The lid closes a dispenser's dose dial, hides its screw and shows the setting. Datum: the dial's rim and axis.
- Dial: bore 29.2 mm, its floor 6.4 mm below the rim. Three lugs, 3 mm wide, stand 0.5 mm inward, with undersides 4.2 mm below the rim, at 15°, 135° and 255°.
- Key in the bore at 180°, 2.2 mm wide.
- Notch in the rim at 180°, 4 mm wide and 0.5 mm deep, for a blade.
- Screw head ends 1.5 mm below the rim.
- Five settings, 60° apart, from −30° to 210°, to be read against a mark on the housing.
- Pushed on by hand without tools; comes off for service without damage.
- Wiped with detergent and ethanol.
- 20,000 a year.

It must snap on, yet come off again, so I want a flexible plastic that recovers: acetal, injection moulded.

The disc is 30.5 mm across and 1.3 mm thick, and covers the bore with 0.65 mm all round. A skirt below carries a bead that overlaps each lug by 0.4 mm. A closed ring would be far too stiff to pass them, so slits free a tab about 4 mm wide at each lug. Each tab is 1.1 mm thick and bends over about 4.7 mm: the strain is 1.5 × 1.1 × 0.4/4.7² = 3%, acceptable for a few snaps. The bead slopes on both sides, gently for entry and at 45° for removal, so a blade in the notch lifts the lid without breaking a tab.

A 2.4 mm slot takes the key, so the lid fits only one way round. Five ticks and the figures 1 to 5, all 0.3 mm deep, are moulded into the top and need no printing. Ticks alone are all alike, so the one at the mark would not say which dose is set, and 2 would easily be taken for 4. The figures are 3 mm high and stand 0.5 mm inside the ticks, with 1 at 210° and 5 at −30°. Their feet point to the rim: the mark is below the dial when the dispenser is held tip down, and the figure next to it then reads upright.

The part in OpenSCAD (millimetres):

```openscad
// Dial lid.

$fn = 96;

TICK_L = 3;
TICK_W = 0.8;
TICK_DEPTH = 0.3;
// the figures' stroke, and the radius of their middle
FIGURE_W = 0.5;
FIGURE_R = 8.75;
// centre lines of the figures 1 to 5, each about its middle
FIGURES = [
    [[-0.5, 0.75], [0.1, 1.25], [0.1, -1.25]],
    [[-0.8, 0.7], [-0.4, 1.25], [0.4, 1.25], [0.8, 0.8], [0.8, 0.4], [-0.8, -1.25], [0.8, -1.25]],
    [[-0.8, 1.25], [0.8, 1.25], [0, 0.3], [0.4, 0.3], [0.8, -0.1], [0.8, -0.8], [0.4, -1.25], [-0.4, -1.25], [-0.8, -0.8]],
    [[0.4, -1.25], [0.4, 1.25], [-0.9, -0.6], [0.9, -0.6]],
    [[0.7, 1.25], [-0.6, 1.25], [-0.7, 0.2], [0.3, 0.2], [0.8, -0.2], [0.8, -0.8], [0.3, -1.25], [-0.8, -1.25]]
];
SETTINGS = 5;
SETTING = 3;
DIAL_BORE = 29.2;
LID_D = 30.5;
LID_T = 1.3;
STEP = 60;
// the lid snaps under these
LUGS = 3;
LUG_ANGLE = 15;
LUG_H = 4.2;
BARB = 0.5;
SKIRT_H = 6;
LID_SLIT = 1.2;
TAB_SPAN = 22;
KEY_W = 2.4;
LID_FILLET = 0.4;
eps = 0.01;

function setting_angle(n) = 90 - (n - SETTING) * STEP;

// The lid with its beaded skirt, unslit.
module lid_disc() {
    skirt = DIAL_BORE / 2 - BARB - 0.1;
    ledge = 0.05 - LUG_H;
    rotate_extrude()
        polygon(concat(
            [[0, 0], [skirt - 1.1, 0], [skirt - 1, -SKIRT_H], [skirt - 0.1, -SKIRT_H],
             [skirt + BARB, ledge - 0.8], [skirt + BARB, ledge - BARB], [skirt, ledge], [skirt, 0],
             [LID_D / 2, 0]],
            [for (a = [0 : 7.5 : 90])
                [LID_D / 2 - LID_FILLET + LID_FILLET * cos(a),
                 LID_T - LID_FILLET + LID_FILLET * sin(a)]],
            [[0, LID_T]]
        ));
}

// Cuts through the skirt, up to the underside of the lid.
module skirt_slot(width) {
    translate([DIAL_BORE / 2 - 2.5, -width / 2, -SKIRT_H - eps])
        cube([5, width, SKIRT_H + eps]);
}

// The outline of a setting's figure, 3 mm high.
module figure(n) {
    line = FIGURES[n - 1];
    for (i = [1 : len(line) - 1])
        hull() {
            translate(line[i - 1]) circle(d = FIGURE_W, $fn = 16);
            translate(line[i]) circle(d = FIGURE_W, $fn = 16);
        }
}

// Underside on z = 0; it hides the dial's screw.
module dial_lid() {
    difference() {
        lid_disc();

        // three narrow tabs
        for (side = [1, -1], i = [0 : LUGS - 1])
            rotate(LUG_ANGLE + side * TAB_SPAN / 2 + i * 360 / LUGS)
                skirt_slot(LID_SLIT);

        // takes the dial's key
        rotate(180)
            skirt_slot(KEY_W);

        // ticks and figures of the five settings, the figures' feet to the rim
        for (n = [1 : SETTINGS])
            rotate(setting_angle(n)) {
                translate([LID_D / 2 - TICK_L, 0, LID_T])
                    cube([TICK_L, TICK_W, 2 * TICK_DEPTH], center = true);
                translate([FIGURE_R, 0, LID_T - TICK_DEPTH])
                    rotate(90)
                        linear_extrude(height = 2 * TICK_DEPTH)
                            figure(n);
            }
    }
}

dial_lid();
```
